The base carries a small robot arm on a table and houses its shoulder motor. Sizes in mm; z up from the table, shoulder axis at x = y = 0, x rearward.

- Table: four M8 at x -22 and 98, y ±62; 6 mm dowels at (-6, ±64) and (84, ±62).
- Shoulder drive: 88 h7 spigot, 5 long, and 108 flange on z 164; eight M4 on 98, from 22.5°; 4 mm dowel at (49, 0). A 60 square motor hangs to z 54.
- Arm stop: M10 screw at (67, 0), head seated at z 163.5. Sideways load at z 171: 0.84 kN; about 22 kN in a runaway.
- Arm: turns above z 174.5, its stop blocks above z 168.5.
- Conduit fitting: M32 x 1.5 at (101, 0), z 166.
- Rear panel: 82 x 134 at x 126, centred on z 89; six M4 at y ±36.5, z 31, 89 and 147. Its equipment reaches 81 inward.
- Facing rearward: clip screw M5 at (86, -15, 137), earth screw M4 at (119, -26, 118).
- Foot within 220 x 160.
- 1,200 a year.

The motor and the panel's equipment need a room wider than its openings, so I cast the base in A356 in a gravity die with a sand core. The die parts on the middle plane, and the roof falls 3.7° to each side so that the halves draw.

The side walls are 4.8 to 6.1 mm, the floor 6. The ring under the drive is 14 mm thick at the screws and cored to 7.5 between the front ones, to avoid heavy metal. A rib across the floor feeds one side of the foot from the other. Bolt seats are 8 mm thick under the screws and open to the side. Level floors would lie along the die's draw with no draft, so they are cast falling 2° outward, with 1 to 1.5 mm of stock. A cutter from above would have to reach over 150 mm down, within 1 mm of the column at the front seats, and one from the side would leave its radius along the seat's walls. So each seat is spot-faced to 8, 15 across, from behind through its bolt hole. That takes an M8's 13 mm head, but not a 16 mm washer, which would lie on the raw floor. A cast bevel at the rim keeps the spot face from leaving a thin lip there.

The stop screw's head is sunk 4 mm, so the casting backs it sideways and the thread isn't bent alone. At 22 kN that pocket would see 22,000 / (16 x 4) = 344 MPa on average without the thread's help, above A356's yield. The blow also lands 5.5 mm above the pocket's middle and tips the head about its rim, which puts 22 x 5.5 / 8 = 15 kN of pull on the thread. A test must show what the thread takes.

Seats, spigot bore and foot are milled.

CAD program (FreeCAD, mm):

```python
"""Base."""

import math

import FreeCAD as App
import Part
from FreeCAD import Vector

PITCH = {3: 0.5, 4: 0.7, 5: 0.8, 8: 1.25, 10: 1.5}
LEAD_IN = 0.5
EDGE_BREAK = 0.3  # on every cut edge that a hand meets; where a recess ends in a curved cast skin it is cut but not drawn
STOCK = 1.5  # machining allowance on the castings
PIN_D = 4
PIN_IN = 8
PIN_TIGHT = 3.98
BASE_H = 164
ARM_Z = 174.5
COLUMN_R, COLUMN_BACK, COLUMN_BACK_W, COLUMN_LEAN = 57.5, 129, 94, 0.5
ROOF_Z, ROOF_FALL, ROOF_EDGE_R = 168.5, 0.065, 1.5
FOOT_FRONT, FOOT_BACK, FOOT_W, FOOT_R = -60, 121, 140, 9
FOOT_EDGE_T, FOOT_ROOT_T, FOOT_SLOPE_W = 10, 19, 36
COVE = [(17, 6), (19, 1.8), (21, 0.3), (23, -0.4)]  # the blend of column and foot: height, growth
BOLT_D, BOLT_XS, BOLT_Y, BOLT_SEAT_Z, BOLT_SEAT_W = 9, (-22, 98), 62, 8, 16
BOLT_SPOT_D, BOLT_SEAT_STOCK, BOLT_SEAT_FALL, BOLT_SEAT_BEVEL = 15, 1, 2, 2  # spot face; stock, degrees of fall and rim bevel of the cast floor
DOWEL_D, DOWELS = 6, [(-6, -64), (-6, 64), (84, -BOLT_Y), (84, BOLT_Y)]
BOLTS = [(x, side * BOLT_Y) for x in BOLT_XS for side in (-1, 1)]
BASE_WALL, BASE_FLOOR, BASE_BACK_IN, BASE_CEILING, SEAT_RING_Z = 5.5, 6, 120, 159, 150
CORE_INSET = BASE_WALL + 0.7  # at the foot, where the leaning wall is thickest
RING_POCKET_Z, RING_BOSS_W = 156.5, 10  # the ring under the drive is thin between its front screws
FLOOR_RIB_X, FLOOR_RIB_W, FLOOR_RIB_H = 30, 16, 8  # across the floor: it feeds one flange of the foot from the other
SEAT_CUT_D = 115
GLAND_X, GLAND_Z, GLAND_FACE_D = 101, 166, 48  # clear of the arm at its hard stop
GLAND_M = 32
GLAND_THREAD_L = 10
HATCH_X, HATCH_Z, HATCH_W, HATCH_H, HATCH_R = 126, 89, 82, 134, 6  # rear panel
HATCH_RIM, HATCH_PLAY, HATCH_THREAD = 9, 0.5, 8
HATCH_SCREWS = [(y, z) for y in (-36.5, 36.5) for z in (-58, 0, 58)]
EARTH_TAB, EARTH_TAB_W, EARTH_TAB_T, EARTH_SINK = (-26, 29), 11, 7, 7  # the base's earth stud, in the hatch
SPIGOT_D = 88
RING_PCD = 98
RING_SCREWS = 8
RING_THREAD = 9
RING_PIN = (RING_PCD / 2, 0)
J1_STOP_R, J1_STOP_M, J1_STOP_SINK_D, J1_STOP_SINK, J1_STOP_BOSS_D = 67, 10, 16.2, 4, 22
SLEEVE_H = 6
J1_STOP_Z, J1_STOP_FACE_D = ARM_Z - SLEEVE_H - 1, 34
CLIP_M = 5
CLIP_SCREW_AT = 15
CLIP_LUG_X, CLIP_LUG_Z, CLIP_LUG_W, CLIP_LUG_T, CLIP_WEB, CLIP_FACE_D = 86, 137, 12, 11, 6, 19  # in the base

ORIGIN = Vector(0, 0, 0)
X_DIR = Vector(1, 0, 0)
Z_DIR = Vector(0, 0, 1)
DOWN = Vector(0, 0, -1)

# local x runs along y, local y up, local z to the rear
TO_REAR = App.Rotation(Vector(1, 1, 1), 120)
HATCH = App.Placement(Vector(HATCH_X, 0, HATCH_Z), TO_REAR).toMatrix()
CLIP_LUG = App.Placement(Vector(CLIP_LUG_X, -CLIP_SCREW_AT, CLIP_LUG_Z), TO_REAR).toMatrix()


def on_circle(d, count, start=0):
    return [(d / 2 * math.cos(math.radians(start + 360 * k / count)), d / 2 * math.sin(math.radians(start + 360 * k / count))) for k in range(count)]


def both_sides(half):
    """Mirror (x, y, radius) corners about the x axis."""
    return half + [(x, -y, r) for x, y, r in half[::-1] if y]


def level(z):
    return Vector(0, 0, z)


def path(corners):
    """Edges from the first to the last of (x, y, radius) corners, rounded in between."""
    points = [Vector(x, y, 0) for x, y, r in corners]
    edges = []
    start = points[0]
    for k in range(1, len(corners) - 1):
        corner, r = points[k], corners[k][2]
        if r:
            a = (points[k - 1] - corner).normalize()
            b = (points[k + 1] - corner).normalize()
            half = a.getAngle(b) / 2
            reach = r / math.tan(half)
            middle = corner + (a + b).normalize() * (r / math.sin(half) - r)
            edges.append(Part.LineSegment(start, corner + a * reach).toShape())
            edges.append(Part.Arc(corner + a * reach, middle, corner + b * reach).toShape())
            start = corner + b * reach
        else:
            edges.append(Part.LineSegment(start, corner).toShape())
            start = corner
    edges.append(Part.LineSegment(start, points[-1]).toShape())
    return edges


def turned(*outline):
    """A solid of revolution about z from (radius, z) points."""
    points = [Vector(r, 0, z) for r, z in outline]
    return Part.Face(Part.makePolygon(points + points[:1])).revolve(ORIGIN, Z_DIR, 360)


def across(*outline):
    """A solid along the whole part in x from (y, z) points."""
    points = [Vector(-2 * COLUMN_BACK, y, z) for y, z in outline]
    return Part.Face(Part.makePolygon(points + points[:1])).extrude(Vector(4 * COLUMN_BACK, 0, 0))


def upright(shape):
    """The edges parallel to z."""
    return [e for e in shape.Edges if abs(e.tangentAt(e.FirstParameter).z) > 0.99]


def new_edges(shape, *parts):
    """The edges of a shape that do not lie on an edge of its parts."""
    old = Part.makeCompound([e for part in parts for e in part.Edges])
    found = []
    for e in shape.Edges:
        middle = e.valueAt((e.FirstParameter + e.LastParameter) / 2)
        if Part.Vertex(middle).distToShape(old)[0] > 1e-3:
            found.append(e)
    return found


def drilled(m, thread):
    """Depth of the tap drill's full diameter under a blind thread."""
    return thread + 2 * PITCH[m]


def tapped_hole(m, thread):
    """A blind thread at its major diameter, with the tap drill and its point below."""
    core, depth = (m - PITCH[m]) / 2, drilled(m, thread)
    return turned((0, 0), (m / 2, 0), (m / 2, -thread), (core, -thread), (core, -depth), (0, -depth - core * math.tan(math.radians(20))))


def seat(d, depth):
    """A flat-bottomed bore with a lead-in at its mouth."""
    r = d / 2
    return turned((0, 0), (r + LEAD_IN, 0), (r, -LEAD_IN), (r, -depth), (0, -depth))


def pin_hole(d=PIN_TIGHT, depth=PIN_IN + 1):
    """Blind and reamed for a dowel pin, which is pressed in to its height."""
    r, drill = d / 2, PIN_D / 2 - 0.1
    return turned((0, 0), (r + LEAD_IN, 0), (r, -LEAD_IN), (r, -depth), (drill, -depth), (drill, -depth - 1), (0, -depth - 1 - drill * math.tan(math.radians(20))))


def column_outline(grow=0.0, back=COLUMN_BACK, corner=3.0):
    """A round front, flanks that close in toward the back, and a back drafted from the middle."""
    r, half = COLUMN_R + grow, COLUMN_BACK_W / 2
    touch = math.atan2(half, COLUMN_BACK) + math.acos(COLUMN_R / math.hypot(COLUMN_BACK, half))
    flank = (r * math.cos(touch), r * math.sin(touch))
    heel = (back, (r - back * math.cos(touch)) / math.sin(touch))
    edges = path(both_sides([(flank[0], flank[1], 0), (heel[0], heel[1], corner), (back + heel[1] / 40, 0, 0)]))
    front = Part.Arc(Vector(flank[0], -flank[1], 0), Vector(-r, 0, 0), Vector(flank[0], flank[1], 0))
    return Part.Wire(edges + [front.toShape()])


def foot_outline():
    corners = both_sides([
        (FOOT_FRONT - 1.5, 0, 0),
        (FOOT_FRONT, -FOOT_W / 2, FOOT_R),
        (FOOT_BACK, -FOOT_W / 2, 4),
        (COLUMN_BACK, -COLUMN_BACK_W / 2 - 2, 0),
        (COLUMN_BACK + 1.5, 0, 0),
    ])
    return Part.Wire(path(corners + corners[:1]))


def slot_outline(x0, x1, r):
    """A slot along x between two centres."""
    return Part.Wire([
        Part.LineSegment(Vector(x0, -r, 0), Vector(x1, -r, 0)).toShape(),
        Part.Arc(Vector(x1, -r, 0), Vector(x1 + r, 0, 0), Vector(x1, r, 0)).toShape(),
        Part.LineSegment(Vector(x1, r, 0), Vector(x0, r, 0)).toShape(),
        Part.Arc(Vector(x0, r, 0), Vector(x0 - r, 0, 0), Vector(x0, -r, 0)).toShape(),
    ])


def hatch_block(grow, start, length):
    """The outline of the hatch as a block, from a distance behind the hatch's face."""
    w, h = HATCH_W + 2 * grow, HATCH_H + 2 * grow
    block = Part.makeBox(w, h, length, Vector(-w / 2, -h / 2, start))
    block = block.makeFillet(HATCH_R + max(grow, 0), upright(block))
    return block.transformed(HATCH)


def base_body():
    """The outside as cast; the die parts at y = 0."""
    foot = Part.Face(foot_outline()).extrude(level(COVE[-1][0] + 1 + 2 * STOCK)).translated(level(-2 * STOCK))
    skirt = column_outline(FOOT_SLOPE_W, COLUMN_BACK + FOOT_SLOPE_W, 20)
    slope = Part.makeLoft([
        skirt.translated(level(-2 * STOCK)),
        skirt.translated(level(FOOT_EDGE_T)),
        column_outline(-1, COLUMN_BACK - 1).translated(level(FOOT_ROOT_T)),
    ], True, True)
    cove = Part.makeLoft([column_outline(grow, COLUMN_BACK + grow, 3 + grow).translated(level(z)) for z, grow in COVE], True, False, False, 8)
    foot = foot.common(slope.fuse(cove))

    # the metal under the bolt seats: it falls outward, so that the die draws, and is bevelled at the rim
    rim, top = FOOT_W / 2 - BOLT_SEAT_BEVEL, BOLT_SEAT_Z + BOLT_SEAT_STOCK
    floor = across((0, top + rim * math.tan(math.radians(BOLT_SEAT_FALL))), (-rim, top), (-rim - 2 * top, -top), (rim + 2 * top, -top), (rim, top))
    seats = []  # bolt seats, open to the sides; the rear ones take in a dowel hole
    y0 = BOLT_Y - BOLT_SEAT_W / 2
    y1 = y0 + 20
    draft = 20 / math.tan(math.radians(88))
    corner = BOLT_SEAT_W / 2 - 0.5
    for x0, x1 in ((BOLT_XS[0], BOLT_XS[0]), (DOWELS[2][0], BOLT_XS[1])):
        left, right = x0 - (BOLT_SEAT_W + 1) / 2, x1 + (BOLT_SEAT_W + 1) / 2
        for side in (-1, 1):
            outline = path([
                (left, side * y1, 0),
                (left + draft, side * y0, corner),
                (right - draft, side * y0, corner),
                (right, side * y1, 0),
                (left, side * y1, 0),
            ])
            seats.append(Part.Face(Part.Wire(outline)).extrude(level(2 * FOOT_ROOT_T)).cut(floor))
    foot = foot.cut(seats)

    lean = (ROOF_Z + 1) * math.tan(math.radians(COLUMN_LEAN))
    body = Part.makeLoft([column_outline(), column_outline(-lean, COLUMN_BACK - lean).translated(level(ROOF_Z + 1))], True, True)
    body = body.fuse(foot)
    # crowned roof, and drafted stock under the foot
    edge = FOOT_W / 2 + 1
    body = body.common(across((0, ROOF_Z), (-edge, ROOF_Z - ROOF_FALL * edge), (-edge, -1), (0, -2.5), (edge, -1), (edge, ROOF_Z - ROOF_FALL * edge)))
    return body.makeFillet(ROOF_EDGE_R, [e for e in body.Edges if min(v.Z for v in e.Vertexes) > BASE_H and abs(e.CenterOfMass.y) > 1])


def ring_pocket():
    """One pocket of the ring, toward +x."""
    inner, outer = RING_PCD / 3, COLUMN_R - CORE_INSET

    def corner(r, side):
        angle = side * (math.pi / RING_SCREWS - math.asin(RING_BOSS_W / 2 / r))
        return Vector(r * math.cos(angle), r * math.sin(angle), 0)

    outline = Part.Wire([
        Part.Arc(corner(outer, -1), Vector(outer, 0, 0), corner(outer, 1)).toShape(),
        Part.LineSegment(corner(outer, 1), corner(inner, 1)).toShape(),
        Part.Arc(corner(inner, 1), Vector(inner, 0, 0), corner(inner, -1)).toShape(),
        Part.LineSegment(corner(inner, -1), corner(outer, -1)).toShape(),
    ])
    bottom = SEAT_RING_Z - 4
    pocket = Part.Face(outline).extrude(level(RING_POCKET_Z - bottom)).translated(level(bottom))
    pocket = pocket.makeFillet(3, upright(pocket))
    return pocket.makeFillet(2, [e for e in pocket.Edges if e.CenterOfMass.z > RING_POCKET_Z - 0.01])


def clip_lug():
    """The lug of the harness clip hangs from the ceiling on a thin web."""
    r, half, top = CLIP_LUG_W / 2, CLIP_WEB / 2, BASE_H - CLIP_LUG_Z
    x = half + CLIP_WEB
    y = math.sqrt((r + CLIP_WEB) ** 2 - x ** 2)
    turn = math.atan2(y, x)
    right = [Vector(x - CLIP_WEB * math.cos(a), y - CLIP_WEB * math.sin(a), 0) for a in (0, turn / 2, turn)]
    left = [Vector(-p.x, p.y, 0) for p in right]
    web = Part.makePolygon([right[0], Vector(half, top, 0), Vector(-half, top, 0), left[0]])
    outline = Part.Wire(web.Edges + [
        Part.Arc(left[0], left[1], left[2]).toShape(),
        Part.Arc(left[2], Vector(0, -r, 0), right[2]).toShape(),
        Part.Arc(right[2], right[1], right[0]).toShape(),
    ])
    lug = Part.Face(outline).extrude(level(CLIP_LUG_T + STOCK)).translated(level(-CLIP_LUG_T))
    return lug.transformed(CLIP_LUG)


def base_core(prints=10.0):
    """The room inside, with its two openings drawn out as core prints."""
    core = Part.Face(column_outline(-CORE_INSET, BASE_BACK_IN, 6)).extrude(level(BASE_CEILING - BASE_FLOOR)).translated(level(BASE_FLOOR))
    core = core.makeFillet(4, [e for e in core.Edges if abs(e.CenterOfMass.z - BASE_FLOOR) < 0.01 or abs(e.CenterOfMass.z - BASE_CEILING) < 0.01])

    half, draft = FLOOR_RIB_W / 2, (FLOOR_RIB_H + 1) / math.tan(math.radians(80))
    low, high = BASE_FLOOR - 1, BASE_FLOOR + FLOOR_RIB_H
    outline = path([
        (FLOOR_RIB_X - half, low, 0),
        (FLOOR_RIB_X - half + draft, high, 3),
        (FLOOR_RIB_X + half - draft, high, 3),
        (FLOOR_RIB_X + half, low, 0),
        (FLOOR_RIB_X - half, low, 0),
    ])
    rib = Part.Face(Part.Wire(outline)).extrude(level(2 * COLUMN_R)).translated(level(-COLUMN_R)).rotated(ORIGIN, X_DIR, 90)
    ribbed = core.cut(rib)
    core = ribbed.makeFillet(2, new_edges(ribbed, core, rib))

    # the ring that takes the drive's screws
    ring = Part.makeCone(COLUMN_R - 3, COLUMN_R + 3, BASE_CEILING - SEAT_RING_Z + 1, level(SEAT_RING_Z)).rotated(ORIGIN, Z_DIR, 180)
    ringed = core.cut(ring)
    core = ringed.makeFillet(2, new_edges(ringed, core, ring))

    # boss under the J1 stop
    r, boss_h = J1_STOP_BOSS_D / 2, BASE_H - SEAT_RING_Z
    x0, x1 = J1_STOP_R - 2 * r, J1_STOP_R
    boss = Part.makeLoft([
        slot_outline(x0, x1, r).translated(level(SEAT_RING_Z)),
        slot_outline(x0, x1, r + boss_h * math.tan(math.radians(10))).translated(level(BASE_H)),
    ], True, True)
    core = core.cut(boss)
    core = core.fuse(Part.makeCylinder(SPIGOT_D / 2 - STOCK, ROOF_Z - SEAT_RING_Z + prints, level(SEAT_RING_Z)))

    # the ring is cored out between its front screws; behind, it stays thick to feed the stop's boss
    pocket = ring_pocket()
    core = core.fuse([pocket.rotated(ORIGIN, Z_DIR, 360 / RING_SCREWS * k) for k in range(2, 7)])

    core = core.fuse(hatch_block(-HATCH_RIM, BASE_BACK_IN - HATCH_X - 2, COLUMN_BACK - BASE_BACK_IN + 2 + prints))
    core = core.cut(clip_lug())
    # room for the gland's thread
    core = core.fuse(Part.makeCylinder(GLAND_M / 2 + 1.5, GLAND_THREAD_L, Vector(GLAND_X, 0, BASE_CEILING - GLAND_THREAD_L)))
    # the tab of the earth stud
    y, z = EARTH_TAB
    tab = Part.Face(slot_outline(-HATCH_W - y, y, EARTH_TAB_W / 2)).extrude(level(EARTH_TAB_T + STOCK))
    return core.cut(tab.translated(Vector(0, z, -EARTH_SINK - EARTH_TAB_T)).transformed(HATCH))


base = base_body().cut(base_core())
base = base.cut(Part.makeBox(300, 200, 5, Vector(-100, -100, -5)))
base = base.makeChamfer(EDGE_BREAK, [e for e in base.Edges if abs(e.CenterOfMass.z) < 0.001])

base = base.cut(Part.makeCylinder(SEAT_CUT_D / 2, 10, level(BASE_H)))
base = base.cut(seat(SPIGOT_D, BASE_H - SEAT_RING_Z).translated(level(BASE_H)))
base = base.cut([tapped_hole(4, RING_THREAD).translated(Vector(x, y, BASE_H)) for x, y in on_circle(RING_PCD, RING_SCREWS, 22.5)])
base = base.cut(pin_hole().translated(Vector(RING_PIN[0], RING_PIN[1], BASE_H)))

stop = Vector(J1_STOP_R, 0, J1_STOP_Z)
base = base.cut(Part.makeCylinder(J1_STOP_FACE_D / 2, 10, stop))
base = base.cut(Part.makeCylinder(J1_STOP_SINK_D / 2, J1_STOP_SINK, stop, DOWN))
base = base.cut(Part.makeCylinder(J1_STOP_M / 2, J1_STOP_Z - SEAT_RING_Z, stop, DOWN))

gland = Vector(GLAND_X, 0, GLAND_Z)
base = base.cut(Part.makeCylinder(GLAND_FACE_D / 2, 10, gland))
base = base.cut(Part.makeCylinder(GLAND_M / 2, GLAND_Z - BASE_CEILING + 1, gland, DOWN))

for places, d in ((BOLTS, BOLT_D), (DOWELS, DOWEL_D)):
    hole = seat(d, FOOT_ROOT_T).rotated(ORIGIN, X_DIR, 180)
    base = base.cut([hole.translated(Vector(x, y, 0)) for x, y in places])
# spot-faced from behind, through the bolt holes
base = base.cut([Part.makeCylinder(BOLT_SPOT_D / 2, 2 * BOLT_SEAT_STOCK, Vector(x, y, BOLT_SEAT_Z)) for x, y in BOLTS])

base = base.cut(hatch_block(HATCH_PLAY, 0, 10))
# tapped through the rim
base = base.cut([Part.makeCylinder(2, HATCH_THREAD, Vector(y, z, -HATCH_THREAD)).transformed(HATCH) for y, z in HATCH_SCREWS])

earth = Vector(EARTH_TAB[0], EARTH_TAB[1], -EARTH_SINK)
base = base.cut(Part.makeCylinder(EARTH_TAB_W / 2 + 1, EARTH_SINK, earth).transformed(HATCH))
base = base.cut(Part.makeCylinder(2, EARTH_TAB_T, earth, DOWN).transformed(HATCH))

base = base.cut(Part.makeCylinder(CLIP_FACE_D / 2, 2 * STOCK).transformed(CLIP_LUG))
base = base.cut(Part.makeCylinder(CLIP_M / 2, CLIP_LUG_T, ORIGIN, DOWN).transformed(CLIP_LUG))

result = base.removeSplitter()
Part.show(result)
```
